Upper body of the water tank in a mopping robot's slide-out cassette; at least 240 ml, 2 to 3 kPa of air pressure, 60,000 a year. Datum in mm: the robot's centre at floor level; x right, y forward, z up.

- Bay: front wall y -35; x ±93.5 back to y -100.5, then ±119.6, tapering 1 degree; ceiling z 65.8.
- Rear: flush with the body, radius 160 at z 16, tapering 1 degree.
- A flat floor plate closes it at z 18.
- The dust bin, x ±75.6, y -37.5 to -123.8, lifts out upward; a finger must get behind it.
- Air valve in the front face at x -84, z 57: needs a 3.8 hole in a 2 wall.
- Latch, 27.8 wide, 10 deep about y -151.2, pressed down 3.6 from the rear; its 16 wide hook passes the top.
- Magnet 6 x 3 at (84, -44), in the top.
- Filling hole for a plug with a 12 neck.

The bin takes the middle of the bay, so the water goes round it in a U. Inside, the plan averages about 6,400 mm2 and the height is 45.5 mm. Less the finger's notch, that gives about 270 ml.

I mould it in ABS with 2 mm walls, open below, so that one core forms the whole inside. The main walls lean by 1 degree. A ridge 0.35 mm high runs under the middle of the wall round the water; it melts into the floor plate in an ultrasonic weld and makes the seam tight.

The latch has its own dry room at the rear, walled off from the water, with a window for the finger and a slot for the hook. Slides draw this window and the air valve's hole.

On top, a notch 44 mm wide and 13.5 mm deep lets a finger down behind the bin. The filling hole is at x 37, y -137, beside that notch, and its plug lies in a recess, so it does not stand above the top.

The model, in build123d:

```python
"""Water tank. Shaped like a U round the dust bin; open below, where its floor is welded on."""

import math
from build123d import *

R = 160
SKIRT_Z = 16  # lower edge of the side wall
THIN = 2
SKIN_DRAFT, DRAFT = 1, 0.6
SINK = 1  # how far a rib or boss starts inside the wall that carries it
RIB_R = 0.7
BAY_HALF, BAY_TOP, BAY_CORNER = 119.6, 66, 4
BAY_BEND = 1.5
TANK_HALF, WING_Y, SLIDE_GAP = 93, -101, 0.5
TANK_Z, TANK_TOP, TANK_FRONT = SKIRT_Z + THIN, BAY_TOP - SLIDE_GAP, -37
BIN_HALF = 75.6
BIN_FRONT = -37.5
BIN_REAR = -123.8
NOTCH_HALF, NOTCH_DEEP, NOTCH_Z = 22, 13.5, 35
LATCH_HALF = 13.9
LATCH_Y = -151.2
LATCH_DEEP = 10
CUP_HALF, CUP_Z, HOOK_HALF = 10, (40, 59), 8
FILLER, FILLER_D, PLUG_T = (37, -137), 12, 1.6
PLUG_TAB, PLUG_STUD, STUD_D = (-19, 5), (21, 2), 3.6  # from the filler
DIRECTOR_H = 0.35  # the ridge that melts in the tank's weld
AIR_PORT, MAGNET_AT, VALVE_SEAT = (-84, 57), (84, -44), 3.8


def polar(radius, angle, centre=(0, 0)):
    return (centre[0] + radius * math.cos(math.radians(angle)), centre[1] + radius * math.sin(math.radians(angle)))


def skin(z, inset=0):
    """Radius of the side wall at a height."""
    return R - inset - (z - SKIRT_Z) * math.tan(math.radians(SKIN_DRAFT))


def rect(x0, x1, y0, y1, corner=0):
    with BuildSketch() as shape:
        with Locations(((x0 + x1) / 2, (y0 + y1) / 2)):
            Rectangle(abs(x1 - x0), abs(y1 - y0))
        if corner:
            fillet(shape.vertices(), corner)
    return shape.sketch


def disc(d, *centres):
    with BuildSketch() as shape:
        with Locations(*(centres or [(0, 0)])):
            Circle(d / 2)
    return shape.sketch


def poly(points, corner=0):
    """A polygon; corner is one radius for all corners, or a radius for each."""
    turn = sum(a[0] * b[1] - a[1] * b[0] for a, b in zip(points, [*points[1:], points[0]]))
    with BuildSketch() as shape:
        Polygon(*(points if turn > 0 else points[::-1]), align=None)
        for point, radius in zip(points, corner if isinstance(corner, list) else [corner] * len(points)):
            if radius:
                fillet(shape.vertices().sort_by_distance((*point, 0))[0], radius)
    return shape.sketch


def hull(*circles):
    """The taut outline round circles (x, y, radius), listed anticlockwise."""
    pairs = list(zip(circles, [*circles[1:], circles[0]]))
    ways = [math.degrees(math.atan2(b[1] - a[1], b[0] - a[0]) - math.acos((a[2] - b[2]) / math.dist(a[:2], b[:2]))) for a, b in pairs]
    with BuildSketch() as shape:
        with BuildLine():
            for (a, b), before, way in zip(pairs, [ways[-1], *ways], ways):
                ThreePointArc(*(polar(a[2], before + share * ((way - before) % 360), a) for share in (0, 0.5, 1)))
                Line(polar(a[2], way, a), polar(b[2], way, b))
        make_face()
    return shape.sketch


def merged(*shapes, less=(), within=None):
    with BuildSketch() as shape:
        for one in shapes:
            add(one)
        for one in less:
            add(one, mode=Mode.SUBTRACT)
        if within:
            add(within, mode=Mode.INTERSECT)
    return shape.sketch


def drafted(sketch, start, end, angle=DRAFT, plane=Plane.XY):
    """The sketch, laid at start along the plane's normal and extruded to end, narrowing by the draft."""
    base, solids = plane.offset(start), []
    for face in sketch.faces():
        solid = Solid.extrude(base * face, plane.z_dir * (end - start))
        sides = [side for side in solid.faces() if abs(side.normal_at().dot(plane.z_dir)) < 0.5]
        solids.append(solid.draft(sides, base, math.copysign(1, end - start) * angle) if angle else solid)
    return solids


def boss(sketch, start, end, angle=DRAFT, plane=Plane.XY):
    add(drafted(sketch, start, end, angle, plane))


def pocket(sketch, start, end, angle=DRAFT, plane=Plane.XY):
    add(drafted(sketch, start, end, angle, plane), mode=Mode.SUBTRACT)


def pierce(sketch, start, end, plane=Plane.XY):
    extrude(plane.offset(start) * sketch, end - start, dir=plane.z_dir, mode=Mode.SUBTRACT)


def sharp_edges(part, inside=True):
    """The edges of a part's inside corners, or of its outside ones."""
    sides, found = {}, ShapeList()
    for face in part.faces():
        for edge in face.edges():
            sides.setdefault(edge, []).append(face.normal_at(edge @ 0.5))
    for edge, normals in sides.items():
        turn = normals[0].cross(normals[-1]).dot(edge % 0.5)
        if (-turn if inside else turn) > 0.5:
            found.append(edge)
    return found


def rounded_room(room, radius, mouth):
    """The room of a pocket with its corners rounded, all but those of its mouth at that height."""
    with BuildPart() as rounded:
        add(room)
        fillet(sharp_edges(rounded.part, False).filter_by(lambda edge: abs((edge @ 0.5).Z - mouth) > 0.01), radius)
    return rounded.part


ALONG_Y = Plane.XZ  # sketch in x and z; offsets count rearward
FAR = 200


def bay_mouth(gap=0):
    lean = (BAY_TOP - SKIRT_Z) * math.tan(math.radians(SKIN_DRAFT))
    right = [(BAY_HALF - gap + lean / 5, SKIRT_Z - 10), (BAY_HALF - gap - lean, BAY_TOP - gap)]
    return poly([*right, *((-x, z) for x, z in right[::-1])], [0, BAY_CORNER - gap, BAY_CORNER - gap, 0])


def tank_outline(inset=0, front=TANK_FRONT):
    wings = rect(inset + SLIDE_GAP - BAY_HALF, BAY_HALF - SLIDE_GAP - inset, -FAR, WING_Y - inset)
    with BuildSketch() as outline:
        add(merged(wings, rect(inset - TANK_HALF, TANK_HALF - inset, -FAR, front - inset), within=disc(2 * (skin(TANK_Z) - inset))))
        fillet([outline.vertices().sort_by_distance((side * (TANK_HALF - inset), WING_Y - inset, 0))[0] for side in (1, -1)], BAY_BEND + inset)
    return outline.sketch


def bin_outline(grow=0, past=0):
    return poly([(-BIN_HALF - grow, BIN_FRONT + grow + past), (-BIN_HALF - grow, BIN_REAR - grow), (BIN_HALF + grow, BIN_REAR - grow), (BIN_HALF + grow, BIN_FRONT + grow + past)], [max(3 + grow, 0.5), 10 + grow, 10 + grow, max(3 + grow, 0.5)])


def latch_room(grow=0):
    return rect(-LATCH_HALF - 1.1 - grow, LATCH_HALF + 1.1 + grow, -FAR, LATCH_Y + LATCH_DEEP / 2 + 1.1 + grow)


def latch_window(inset=0):
    return rect(inset - CUP_HALF - 1, CUP_HALF + 1 - inset, -FAR, LATCH_Y)


def tank_rooms(inset=THIN):
    """The water's room and the latch's, seen from below."""
    inside = tank_outline(inset)
    return merged(inside, less=[bin_outline(0.3 + inset, 10), latch_room(inset)]), merged(inside, within=latch_room(THIN - inset))


def finger_notch(grow=0):
    return rect(-NOTCH_HALF - grow, NOTCH_HALF + grow, BIN_REAR - NOTCH_DEEP - grow, BIN_REAR + 2)


def plug_outline(grow=0):
    """Flange, pull tab and tether, round the filler's middle."""
    return merged(hull((*PLUG_TAB, 4 + grow), (0, 0, FILLER_D / 2 + 2 + grow)), hull((0, 0, 2 + grow), (*PLUG_STUD, 2 + grow)), disc(STUD_D + 3.4 + 2 * grow, PLUG_STUD))


def weld_director():
    """A ridge of 90 degrees under the middle of the tank's wall, all round the water. It melts into the floor in the ultrasonic weld.."""
    flank = DIRECTOR_H + 0.05
    with BuildPart() as ridge:
        boss(tank_rooms(THIN / 2 - flank)[0], TANK_Z, TANK_Z - DIRECTOR_H, 45)
        pocket(tank_rooms(THIN / 2 + flank)[0], TANK_Z, TANK_Z - DIRECTOR_H, -45)
    return ridge.part


def water_room():
    """The tank's inside, round the wall of the finger's notch.."""
    with BuildPart() as room:
        boss(tank_rooms()[0], TANK_Z, TANK_TOP - THIN, SKIN_DRAFT)
        add(rounded_room(drafted(finger_notch(THIN), TANK_TOP - THIN, NOTCH_Z - THIN, SKIN_DRAFT), 1.5 * THIN, TANK_TOP - THIN), mode=Mode.SUBTRACT)
    return rounded_room(room.part, THIN / 2, TANK_Z)


ceiling = TANK_TOP - THIN
with BuildPart() as tank:
    boss(merged(tank_outline(), less=[bin_outline(0.3, 10)]), TANK_Z, TANK_TOP, SKIN_DRAFT)
    extrude(ALONG_Y * bay_mouth(SLIDE_GAP - 0.1), FAR, mode=Mode.INTERSECT)
    add(water_room(), mode=Mode.SUBTRACT)
    add(rounded_room(drafted(tank_rooms()[1], TANK_Z, ceiling, SKIN_DRAFT), RIB_R, TANK_Z), mode=Mode.SUBTRACT)
    # Window and slot of the latch
    pocket(latch_window(), TANK_Z, CUP_Z[1] + 0.4, SKIN_DRAFT)
    pierce(rect(-HOOK_HALF - 0.3, HOOK_HALF + 0.3, LATCH_Y - LATCH_DEEP / 2 - 0.2, LATCH_Y + 0.2), ceiling - RIB_R, TANK_TOP)
    # Filler with the plug's recess and the blind hole of its stud, magnet's pocket and the air valve's hole
    boss(Pos(FILLER) * plug_outline(1.2), ceiling + SINK, ceiling - PLUG_T)
    boss(merged(disc(FILLER_D + 4, FILLER), disc(8.6, MAGNET_AT)), ceiling + SINK, ceiling - 2.4)
    boss(Pos(FILLER) * disc(STUD_D + 3, PLUG_STUD), ceiling, ceiling - 5)
    pierce(Pos(FILLER) * plug_outline(0.2), TANK_TOP - PLUG_T, TANK_TOP)
    pierce(Pos(FILLER) * disc(STUD_D, PLUG_STUD), ceiling - 3.6, TANK_TOP)
    pierce(disc(FILLER_D, FILLER), ceiling - 2.4, TANK_TOP)
    pierce(disc(6.15, MAGNET_AT), TANK_TOP - 3.1, TANK_TOP)
    pierce(disc(VALVE_SEAT, AIR_PORT), -TANK_FRONT - 1, -TANK_FRONT + 4, ALONG_Y)
    # A notch lets a finger behind the dust bin, and under the plug's tab
    add(rounded_room(drafted(finger_notch(), TANK_TOP, NOTCH_Z, SKIN_DRAFT), THIN / 2, TANK_TOP), mode=Mode.SUBTRACT)
    add(weld_director())

result = tank.part
```
